The dust bin of a robot vacuum needs a lid, 100,000 a year. Owners want to see how full the bin is. They also lift it out by this lid, with 0.35 kg of dust inside, about 6 N in all.

The datum is the hinge axis and the bin's middle plane. Two 2 mm pins sit in lugs whose inner faces are 52 mm either side.
- Bin: 126.8 mm wide, from 3 to 122 mm ahead of the axis. Its rim is 1 mm below the axis. A 1.5 mm foam gasket goes between rim and lid.
- Latch bar: 28 mm wide and 2.6 mm high, rear face 120 mm ahead, underside 15 mm below. It spans a nook in the bin's front, whose wall stands 116 mm ahead. A finger reaches in under the bar.
- Filter: 10 to 19 mm ahead, up to 0.3 mm below the axis.
- Robot's cover: 2.8 mm above the axis.
- Turret base: radius 50.6 mm, centred 52.4 mm behind the axis and 33 mm to the right as one faces the robot's front. The lid passes it on the way up.

It opens 100°. There a stop on the bin, 88 mm wide and 1.6 to 3.6 mm from the axis, meets the underside of its rear edge.

Clear polycarbonate shows the dust, and it is tough enough for a latch that is bent at every emptying.

The lid is a plate 2.5 mm thick. Its underside lies level with the hinge axis, so the gasket is squeezed from 1.5 to 1 mm and the top stays 0.3 mm under the robot's cover. A rib 5 mm deep follows the front and sides and keeps the plate flat on the foam. It stops ahead of the filter.

Two pockets, each 16 by 34 mm and 10.5 mm deep, leave a bar about 18 mm wide between them to pinch and lift by.

The latch is a tongue 14 mm wide and 1.6 mm thick at its root, with a barb that hooks 0.7 mm under the bar. The barb comes forward as the lid swings up, so it must bend 1.07 mm to pass the bar's top edge. Over the 14 mm of length below the root's radii that strains it by about 1.3 %, which polycarbonate stands repeatedly if the root is rounded. From sharp corners at the plate the tongue would crack in time and let the bin drop, so both corners have a radius of 0.8 mm. The tongue runs on 6 mm below the bar as a pad for the finger.

Knuckles bored to 2.15 mm turn on the pins. The rear edge is cut back 0.7 mm round the turret base.

CAD program (CadQuery, mm):

```python
"""Bin lid. It hinges at the rear. A finger on the pad under the bin's bar presses the latch in.

The origin is the robot's middle at floor level, with z up and -y ahead. The hinge axis lies at y = 65.6, z = 76.5,
and the bin's middle plane at x = -33; +x is to the right as one faces the robot's front.
"""

import cadquery as cq

SLIGHT = 0.6
BOX_LID = 2.5
SIDES = (-1, 1)
TURRET_Y = 118
FIELD_W = 101.2
BAY_X = 96
SHELF_Y = -56
BIN_X = 30
BIN_TOP = 76.5
BIN_Y1 = 62.3
FILTER_Y = 51.1
BIN_HINGE = (65.6, BIN_TOP)
KNUCKLE_R = 2.4
BIN_CATCH_Z = 61.5


def drafted(x0, x1, y0, y1, base, to, angle=0, r=0):
    """A rectangle laid at height base and extruded to the other height, narrowing by the draft angle."""
    sketch = cq.Sketch().rect(x1 - x0, y1 - y0)
    if r:
        sketch = sketch.vertices().fillet(r)
    middle = ((x0 + x1) / 2, (y0 + y1) / 2, base)
    return cq.Workplane("XY", origin=middle).placeSketch(sketch).extrude(to - base, taper=angle)


def panel(at, length, width, base, to, angle, r):
    return drafted(at[0] - length / 2, at[0] + length / 2, at[1] - width / 2, at[1] + width / 2, base, to, angle, r)


def rod_x(d, x0, x1):
    """A rod on the hinge axis."""
    return cq.Workplane("YZ", origin=(x0, *BIN_HINGE)).circle(d / 2).extrude(x1 - x0)


BIN_MIDDLE = (BIN_X - BAY_X) / 2
LATCH_NOOK = 14
LATCH_FRONT = SHELF_Y + 1.6
KNUCKLE_X, LUG_X0, LUG_X1, BIN_PIN_L = 44.5, 52, 58, 12  # from the bin's middle


def bin_outline(grow, base, to, angle=0):
    return drafted(-BAY_X - grow, BIN_X + grow, SHELF_Y - grow, BIN_Y1 + grow, base, to, angle, max(4.5 + grow, 0.5))


def bin_rim(grow, base, to, angle):
    """The bin's outline at its top, with a nook for the latch."""
    nook = drafted(
        BIN_MIDDLE - LATCH_NOOK + grow, BIN_MIDDLE + LATCH_NOOK - grow, SHELF_Y - 10, SHELF_Y + 6 - grow,
        base, to, -angle, 2 - grow,
    )
    return bin_outline(grow, base, to, angle).cut(nook)


y, front, catch = BIN_HINGE[0], LATCH_FRONT + 0.3, BIN_CATCH_Z - 0.1
barb = (
    cq.Workplane("YZ", origin=(BIN_MIDDLE - 6.5, 0, 0))
    .polyline([(front + 0.6, catch), (front - 1, catch), (front - 1, catch - 0.5), (front + 0.5, catch - 6), (front + 0.6, catch - 6)])
    .close()
    .extrude(13)
)
root = (
    cq.Workplane("YZ", origin=(BIN_MIDDLE - 8, 0, 0))
    .moveTo(front - 0.9, BIN_TOP)
    .threePointArc((front - 0.34, BIN_TOP - 0.24), (front - 0.09, BIN_TOP - 0.8))
    .lineTo(front + 1.49, BIN_TOP - 0.8)
    .threePointArc((front + 1.74, BIN_TOP - 0.24), (front + 2.3, BIN_TOP))
    .close()
    .extrude(16)
    .intersect(drafted(BIN_MIDDLE - 7, BIN_MIDDLE + 7, front - 2, front + 4, BIN_TOP, BIN_TOP - 1, SLIGHT))
)
rib = (
    bin_rim(-3.1, BIN_TOP, BIN_TOP - 5, 0.7)
    .cut(bin_rim(-4.6, BIN_TOP, BIN_TOP - 5, -0.7))
    .intersect(drafted(-180, 180, -180, FILTER_Y - 8, BIN_TOP, BIN_TOP - 5, 0.7))
)

lid = bin_outline(0.4, BIN_TOP, BIN_TOP + BOX_LID).union(
    drafted(BIN_MIDDLE - LUG_X0 + 0.3, BIN_MIDDLE + LUG_X0 - 0.3, BIN_Y1, y + 2.7, BIN_TOP, BIN_TOP + BOX_LID)
)
for s in SIDES:
    lid = lid.union(rod_x(2 * KNUCKLE_R, BIN_MIDDLE + s * KNUCKLE_X, BIN_MIDDLE + s * (LUG_X0 - 0.3)))
turret = cq.Workplane("XY", origin=(0, TURRET_Y, BIN_TOP)).circle(FIELD_W / 2 + 0.7).extrude(BOX_LID)
lid = lid.cut(turret)  # it passes the turret base on its way out
for s in SIDES:
    lid = lid.cut(rod_x(2.15, BIN_MIDDLE + s * (LUG_X1 - BIN_PIN_L - 0.3), BIN_MIDDLE + s * 90))
lid = lid.union(rib)  # a rib that keeps it flat on its gasket
lid = lid.union(drafted(BIN_MIDDLE - 7, BIN_MIDDLE + 7, front - 0.1, front + 1.5, BIN_TOP, catch - 6, SLIGHT))
lid = lid.union(root)  # radii of 0.8 keep the tongue from cracking at the plate
lid = lid.union(barb)
for x in (-50, -16):
    lid = lid.union(panel((x, 16), 20, 38, BIN_TOP, BIN_TOP - 10, 3, 8))
    lid = lid.cut(panel((x, 16), 16, 34, BIN_TOP + BOX_LID, BIN_TOP - 8, 3, 6))

result = lid
```
